Each end of a robot's forearm is held by a ring of countersunk screws, and these need covering against dust and wandering fingers.

- The screws sit in a collar 80 mm across and 12 mm wide, their heads just below its surface.
- On both sides the skin steps up to 86 mm across.
- The cover should end flush with that skin.
- Dealers take it off to separate the arm and put it back, with no tools and no glue.
- It must stay put while the arm moves, from 0 to 50 °C, with a trace of grease now and then.
- Two per robot, 1,600 a year.

A rubber ring that grips by its own stretch needs no fastener and can be rolled off by hand. I mould it with a bore of 78.6 mm for the 80 mm collar. That is a stretch of 1.8%, enough to hold it in its groove and easy to pull over the 86 mm skin.

Stretching the bore widens the outside too, by almost 1.4 mm, so the outside has to start smaller. It is moulded 84.6 mm across. On the collar the same cross-section comes out at almost 86 mm, flush with both neighbours. The width is 12 mm and fills the groove, so the shoulders keep the band from creeping sideways.

NBR stands up to grease. The section is a plain rectangle, 3 × 12 mm, which suits a simple compression mould.

The model, in FreeCAD:

```python
"""Forearm cover band."""

import FreeCAD as App
import Part
from FreeCAD import Vector

FOREARM_PORT_R = 43
FOREARM_PORT_COLLAR = 40
FOREARM_PORT_HIGH = 12
BAND_STRETCH = 0.7  # of a cover band's radius, on its collar


def cover_band(r, collar, high):
    """The rubber band over the radial screws, a plain ring."""
    # drawn as it is moulded, not stretched
    inner, outer = collar - BAND_STRETCH, r - BAND_STRETCH
    return Part.makeCylinder(outer, high).cut(Part.makeCylinder(inner, high))


result = cover_band(FOREARM_PORT_R, FOREARM_PORT_COLLAR, FOREARM_PORT_HIGH)
Part.show(result)
```
